This gear is a servo's output shaft; 5,000 a year. Datum: the wheel's underside, on the axis, z up.

- Drive: pinion at x = 11.0, module 0.5, 12 teeth, shift +0.4, from z = 1.65 to 5.25; reduction 32:12. Above it a 15 mm wheel turns on the same axis, up to z = 7.25.
- Bearings: 5 x 11 x 3 from z = 0, its inner ring on a fixed spigot; 6 x 10 x 3 from z = 7.55, its outer ring in the housing. The gear must lift out by hand.
- Shaft seal: z = 10.55 to 11.5, fitted bore 5.66 mm.
- Horn: 25-tooth spline, 5.9/5.3 mm, z = 12.45 to 15.35, M3 x 6 screw.
- Sensor key from below: 3.6 x 4.88 x 1.3 mm, 5.08 mm over its crush ribs, sliding 0.2 mm each way.
- Stops at ±90°: fixed faces at x = 1, beyond y = ±5.1, above z = 5.35.

It holds 1.27 N m for seconds, and meets the stops with 0.8.

Spline, stop pin and key pocket would each need a separate cut from bar, so I mould this gear in metal and machine only what must be true: the thread, the teeth and the two bearing seats.

At 8 mm pitch radius, 1.27 N m is 159 N. It acts on 3.35 mm of shared face and gives about 330 MPa at the roots and 1560 MPa on the flanks, so the steel is 16MnCr5 with a case-hardened rim. A shift of -0.4 keeps the centres at 11.0 mm.

The wheel is 5 mm thick, enough to hold the lower bearing and the key's pocket above it. The bearing's seat is a press fit at 10.99 mm and leaves 1.7 mm of rim under the teeth. The 5.995 mm journal slides in the upper bearing. Its hub is 6.7 mm, to pass the neighbouring wheel.

Cones of 18° on spline tip and journal start at 5.5 mm, inside the seal's bore, so they open it without cutting. The 2 mm stop pin stands at 5.6 mm radius, opposite the pinion.

The model, in CadQuery:

```python
"""Output gear."""

from math import acos, cos, pi, radians, sin, tan
import cadquery as cq

LEAD_IN = 0.15  # chamfer on the small seats and spigots


class Teeth:
    """Involute teeth."""

    def __init__(self, module, count, shift, pressure_angle=20, backlash=0.02):
        self.module = module
        self.count = count
        self.shift = shift
        self.pressure_angle = pressure_angle
        self.backlash = backlash

    @property
    def pitch_d(self):
        return self.module * self.count

    @property
    def tip_d(self):
        return self.module * (self.count + 2 + 2 * self.shift)

    @property
    def root_d(self):
        return self.module * (self.count - 2.5 + 2 * self.shift)


OUTPUT_WHEEL = Teeth(0.5, 32, -0.4, backlash=0.01)
DECK_T = 1.2  # the middle case's closed top, on which the gears stand
END_PLAY = 0.05
WHEEL_GAP = 0.25
FIRST_WHEEL_FACE = 1
FIRST_PINION_FACE = 1.85
FIRST_SPIGOT_L = 1.15
THIRD_WHEEL_FACE = 2
THIRD_PINION_FACE = 3.6
FIRST_Z = DECK_T + END_PLAY + FIRST_SPIGOT_L - FIRST_WHEEL_FACE
OUTPUT_Z = FIRST_Z + FIRST_WHEEL_FACE + WHEEL_GAP
THIRD_Z = FIRST_Z + FIRST_WHEEL_FACE + FIRST_PINION_FACE + END_PLAY
THIRD_SPIGOT_L = THIRD_WHEEL_FACE + WHEEL_GAP
TOP_SEAT_Z = THIRD_Z + THIRD_PINION_FACE + THIRD_SPIGOT_L + END_PLAY  # underside of the upper bearing; this and the _Z heights above count from the joint of the cases, 2.65 below the wheel's underside
UPPER_BEARING, LOWER_BEARING = (6, 10, 3), (5, 11, 3)  # bore, outside, width
LOWER_SEAT_D = LOWER_BEARING[1] - 0.01
JOURNAL_D = UPPER_BEARING[0] - 0.005
OUTPUT_FACE, OUTPUT_HUB_D = 5, 6.7
OUTPUT_SHOULDER = TOP_SEAT_Z - OUTPUT_Z
OUTPUT_H, SPLINE_L, SPLINE_RUN_OUT = 15.35, 2.9, 0.1
SPLINE_TEETH, SPLINE_D, SPLINE_ROOT_D, SPLINE_LAND = 25, 5.9, 5.3, 0.1  # standard 25-tooth servo spline, a straight-flanked serration
OUTPUT_THREAD_D, OUTPUT_THREAD_L, OUTPUT_DRILL_D, OUTPUT_DRILL_L = 3, 6.2, 2.5, 7.8
RELIEF_D, RELIEF_H = 9.8, 0.15  # clears the lower bearing's cage and inner ring
KEY_POCKET_L, KEY_POCKET_W, KEY_POCKET_H, KEY_POCKET_R = 4, 5, 1.4, 1
KEY_SLIDE = 0.2
KEY_LEAD_IN = 0.3  # on the key, its slot, its pocket and the potentiometer's shaft
GATE_ROOM_R = 0.8  # at both ends of the pocket, for the vestige of the key's gate
KEY_Z = LOWER_BEARING[2] + RELIEF_H
STOP_R, STOP_PIN_D, STOP_PIN_H = 5.6, 2, 2.2  # the stop pin is one piece with the gear
RING_LEAD_D, RING_LEAD_ANGLE = 5.5, 18  # lead-ins to ISO 3601-2 on spline and journal, which start inside the fitted shaft ring's bore
RING_LEAD_L = (JOURNAL_D - RING_LEAD_D) / 2 / tan(radians(RING_LEAD_ANGLE))
JOURNAL_TOP = OUTPUT_H - SPLINE_L - SPLINE_RUN_OUT - RING_LEAD_L  # above the output gear's underside


def polar(radius, angle):
    """The point at a radius and an angle in radians."""
    return radius * cos(angle), radius * sin(angle)


def tooth_outline(teeth):
    """A toothed outline with one tooth on +X."""
    alpha = radians(teeth.pressure_angle)
    tip, root, base = teeth.tip_d / 2, teeth.root_d / 2, teeth.pitch_d / 2 * cos(alpha)
    thickness = teeth.module * (pi / 2 + 2 * teeth.shift * tan(alpha)) - teeth.backlash

    def half_angle(radius):
        roll = acos(min(base / radius, 1))
        return thickness / teeth.pitch_d + tan(alpha) - alpha - tan(roll) + roll

    foot, pitch = max(root, base), 2 * pi / teeth.count
    mid = (foot + tip) / 2
    outline = cq.Workplane("XY").moveTo(*polar(root, -half_angle(root)))
    for k in range(teeth.count):
        middle = k * pitch
        if foot > root:
            outline = outline.lineTo(*polar(foot, middle - half_angle(foot)))
        outline = (
            outline
            .threePointArc(polar(mid, middle - half_angle(mid)), polar(tip, middle - half_angle(tip)))
            .threePointArc(polar(tip, middle), polar(tip, middle + half_angle(tip)))
            .threePointArc(polar(mid, middle + half_angle(mid)), polar(foot, middle + half_angle(foot)))
        )
        if foot > root:
            outline = outline.lineTo(*polar(root, middle + half_angle(root)))
        outline = outline.threePointArc(
            polar(root, middle + pitch / 2), polar(root, middle + pitch - half_angle(root))
        )
    return outline.close()


def spline_points():
    """The corners of the standard 25-tooth servo spline, with one tooth on +X."""
    tip, root, pitch = SPLINE_D / 2, SPLINE_ROOT_D / 2, 2 * pi / SPLINE_TEETH
    crest, foot = SPLINE_LAND / SPLINE_D, pitch / 2 - SPLINE_LAND / SPLINE_ROOT_D
    tooth = ((root, -foot), (tip, -crest), (tip, crest), (root, foot))
    return [polar(radius, k * pitch + angle) for k in range(SPLINE_TEETH) for radius, angle in tooth]


def rounded_rect(length, width, radius):
    """A rectangle with rounded corners."""
    return cq.Sketch().rect(length, width).vertices().fillet(radius)


def funnel(length, width, radius, z=0):
    """The lead-in of a rounded rectangular hole that opens downward at z."""
    mouth = rounded_rect(length + 2 * KEY_LEAD_IN, width + 2 * KEY_LEAD_IN, radius + KEY_LEAD_IN)
    throat = rounded_rect(length, width, radius)
    return (
        cq.Workplane("XY", origin=(0, 0, z))
        .placeSketch(mouth, throat.moved(cq.Location((0, 0, KEY_LEAD_IN))))
        .loft()
    )


def output_spline():
    """The output shaft's splined end. Its tip leads in the shaft ring and the horn, and its teeth run out into the journal's lead-in."""
    tip_r, clear_r = RING_LEAD_D / 2, JOURNAL_D / 2
    tip_cut = (
        cq.Workplane("XZ")
        .polyline([(tip_r, OUTPUT_H), (clear_r, OUTPUT_H - RING_LEAD_L), (clear_r, OUTPUT_H)])
        .close()
        .revolve(360, (0, 0, 0), (0, 1, 0))
    )
    return (
        cq.Workplane("XY", origin=(0, 0, JOURNAL_TOP))
        .polyline(spline_points())
        .close()
        .extrude(OUTPUT_H - JOURNAL_TOP)
        .cut(tip_cut)
    )


gear = (
    tooth_outline(OUTPUT_WHEEL)
    .extrude(OUTPUT_FACE)
    .union(cq.Workplane("XY", origin=(-STOP_R, 0, OUTPUT_FACE)).circle(STOP_PIN_D / 2).extrude(STOP_PIN_H))
    .union(cq.Workplane("XY").circle(OUTPUT_HUB_D / 2).extrude(OUTPUT_SHOULDER))
    # The feet of the stop pin and the hub
    .edges(cq.selectors.BoxSelector((-STOP_R - 0.5, -0.5, OUTPUT_FACE - 0.1), (0.5, 0.5, OUTPUT_FACE + 0.1)))
    .fillet(WHEEL_GAP)
)

# Journal, with the cone that opens the greased shaft ring; tumbling rounds its edges
journal = (
    cq.Workplane("XZ")
    .polyline([
        (0, 0),
        (JOURNAL_D / 2, 0),
        (JOURNAL_D / 2, JOURNAL_TOP),
        (RING_LEAD_D / 2, JOURNAL_TOP + RING_LEAD_L),
        (0, JOURNAL_TOP + RING_LEAD_L),
    ])
    .close()
    .revolve(360, (0, 0, 0), (0, 1, 0))
)
gear = gear.union(journal).union(output_spline())

# Tapped hole for the horn screw
gear = (
    gear.faces(">Z")
    .workplane(origin=(0, 0, OUTPUT_H))
    .cboreHole(OUTPUT_DRILL_D, OUTPUT_THREAD_D, OUTPUT_THREAD_L, OUTPUT_DRILL_L)
)

# Seat of the lower bearing, and the drive key's pocket above it
gear = (
    gear.cut(cq.Workplane("XY").circle(LOWER_SEAT_D / 2).extrude(LOWER_BEARING[2]))
    .edges(cq.selectors.BoxSelector((-0.5, -0.5, -0.1), (0.5, 0.5, 0.1)))
    .chamfer(LEAD_IN)
    .cut(cq.Workplane("XY").circle(RELIEF_D / 2).extrude(KEY_Z))
)
pocket = (
    cq.Workplane("XY")
    .placeSketch(rounded_rect(KEY_POCKET_L, KEY_POCKET_W, KEY_POCKET_R))
    .extrude(KEY_Z + KEY_POCKET_H)
)
# Room for the key's gate, whichever way round the key goes in
gate_room = (
    cq.Workplane("XY")
    .slot2D(KEY_POCKET_L - 2 * KEY_SLIDE + 2 * GATE_ROOM_R, 2 * GATE_ROOM_R)
    .extrude(KEY_Z + KEY_POCKET_H)
)
gear = (
    gear.cut(pocket.union(gate_room))
    .cut(funnel(KEY_POCKET_L, KEY_POCKET_W, KEY_POCKET_R, KEY_Z))
)

result = gear
```
